The sample is poured into this piece, which stands on a 47 mm filter membrane. Datum: the membrane's top face, on the axis. The membrane lies in a ground glass seat 47.4 mm across and 0.8 mm deep, with a wall sloping out at 45°; the flange round it is 59 mm across. Inside 39.6 mm diameter there is only a loose screen, which must carry no clamp load. A fork with a 52.6 mm slot presses down with 44 N, 9 mm above the datum, and swings up to 23 mm above it when opened.

Hold 300 mL or more within 150 mm of height, leave at least 8.5 cm² of membrane open, and mark 100 to 250 mL within 5%, to last through washing. Water, solvents, 121 °C. Quantity: 4,000 a year.

Solvents, steam and a clear view of the level call for borosilicate 3.3, worked from heavy tube on the glass lathe, annealed, and ground underneath.

- **Spigot:** 47 mm across and 1 mm high with a 45° wall. It centres in the seat and holds the flanges apart, so all 44 N reaches the membrane.
- **Bore:** 35 mm at the membrane leaves 9.6 cm² open, and the face round it reaches well past the screen.
- **Flange and neck:** the flange is 58 mm across and 9 thick with the spigot. The 51 mm neck leaves the fork 0.8 mm a side, and the shoulder starts at 29.5 mm, clear of the fork at its normal 12° opening; they touch only at about 20°.
- **Body:** 67.4 mm bore with a 4.3 mm wall. At 119 mm high it holds about 330 mL. A bead strengthens the rim.
- **Marks:** every 25 mL, 7 mm apart, impressed 0.2 mm deep while hot. The enamel lies in the groove, out of the way of rubbing. With lines alone the user could not tell 100 mL from 150, so the four long ones have 100, 150, 200 and 250 mL printed at their left ends, 5 mm high, in enamel fired onto the wall.

The part in FreeCAD (millimetres):

```python
"""Funnel."""

import math
import FreeCAD as App
import Part
from FreeCAD import Vector

FLANGE_EDGE = 0.6
DISC_R = 23.5
OPEN_R = 17.5
SPIGOT = 1
ROOT_R = 0.3
FUNNEL_HEIGHT, FUNNEL_R, FUNNEL_BORE_R, RIM_R, RIM = 119, 38, 33.7, 40.3, 6.5
FUNNEL_FLANGE_R, FUNNEL_FLANGE, NECK_R, NECK_BORE_R = 29, 9, 25.5, 20
SHOULDER_Z, SHOULDER_RISE, SHOULDER_WALL = 29.5, 3.5, 6
TICKS_ML = range(100, 251, 25)
TICK_LENGTH = 12.5  # each long tick has its volume printed at its left end, 5 high, in fired enamel, which has no shape here
TICK_DEPTH, TICK_R = 0.2, 0.5  # the enamel of the ticks lies in shallow, round, fire-finished grooves


def outline(corners):
    """A face from corners (u, v); a third number rounds that corner."""
    points = [Vector(u, 0, v) for u, v, *_ in corners]
    bends = []
    for i, (point, corner) in enumerate(zip(points, corners)):
        if len(corner) == 3:
            radius = corner[2]
            back = (points[i - 1] - point).normalize()
            ahead = (points[(i + 1) % len(points)] - point).normalize()
            half = back.getAngle(ahead) / 2
            reach = radius / math.tan(half)
            middle = point + (back + ahead).normalize() * (radius / math.sin(half) - radius)
            bends.append((point + back * reach, middle, point + ahead * reach))
        else:
            bends.append((point, None, point))
    edges = []
    for (start, middle, end), following in zip(bends, bends[1:] + bends[:1]):
        if middle is not None:
            edges.append(Part.Arc(start, middle, end).toShape())
        edges.append(Part.LineSegment(end, following[0]).toShape())
    return Part.Face(Part.Wire(edges))


def turned(profile):
    """A solid of revolution about z from corners (r, z)."""
    on_axis = [(0, z) for r, z, *_ in (profile[-1], profile[0]) if r]
    return outline(profile + on_axis).revolve(Vector(0, 0, 0), Vector(0, 0, 1), 360)


def spigot_profile(stock=0):
    """The ground underside of the funnel, from the edge of its face."""
    return [(DISC_R, -stock, ROOT_R), (DISC_R + SPIGOT, SPIGOT - stock, ROOT_R), (FUNNEL_FLANGE_R, SPIGOT - stock, FLANGE_EDGE)]


def funnel_profiles(stock=0):
    """Outside and room of the funnel; stock is left on its face for grinding."""
    top, floor = FUNNEL_HEIGHT, SHOULDER_Z + SHOULDER_WALL
    flange = [(0, -stock), *spigot_profile(stock), (FUNNEL_FLANGE_R, FUNNEL_FLANGE, FLANGE_EDGE), (NECK_R, FUNNEL_FLANGE, 0.7)]
    body = [(NECK_R, SHOULDER_Z, 2), (FUNNEL_R, SHOULDER_Z + SHOULDER_RISE, 10)]
    rim = [(FUNNEL_R, top - RIM - 1, 1.5), (RIM_R, top - RIM + 1, 3), (RIM_R, top, 3.2), (0, top)]
    neck_room = [(OPEN_R, -1), (OPEN_R, FUNNEL_FLANGE / 2, 20), (NECK_BORE_R, 2 * FUNNEL_FLANGE, 20), (NECK_BORE_R, floor, 5)]
    body_room = [(FUNNEL_BORE_R, floor + SHOULDER_RISE + 1, 7), (FUNNEL_BORE_R, top - 2.5, 3), (FUNNEL_BORE_R + 3, top + 0.5)]
    return flange + body + rim, neck_room + body_room


def tick_levels():
    """The heights to which the marked volumes fill the funnel."""
    level = FUNNEL_HEIGHT / 2
    filled = turned(funnel_profiles()[1]).common(Part.makeCylinder(FUNNEL_R, level)).Volume
    return [level + (1000 * ml - filled) / (math.pi * FUNNEL_BORE_R**2) for ml in TICKS_ML]


def tick(length):
    """The groove of one tick, which runs leftward round the wall from +x."""
    circle = Part.makeCircle(TICK_R, Vector(FUNNEL_R - TICK_DEPTH + TICK_R, 0, 0))
    section = Part.Face(Part.Wire([circle])).rotated(Vector(0, 0, 0), Vector(1, 0, 0), 90)
    groove = section.revolve(Vector(0, 0, 0), Vector(0, 0, -1), math.degrees(length / FUNNEL_R))
    ends = [edge for face in groove.Faces if isinstance(face.Surface, Part.Plane) for edge in face.Edges]
    return groove.makeFillet(0.9 * TICK_R, ends)


(outer, room), levels = funnel_profiles(), tick_levels()
funnel = turned(outer).cut(turned(room))
for groove, heights in ((tick(TICK_LENGTH), levels[::2]), (tick(TICK_LENGTH / 2), levels[1::2])):
    for z in heights:
        funnel = funnel.cut(groove.translated(Vector(0, 0, z)))

result = funnel
Part.show(result)
```
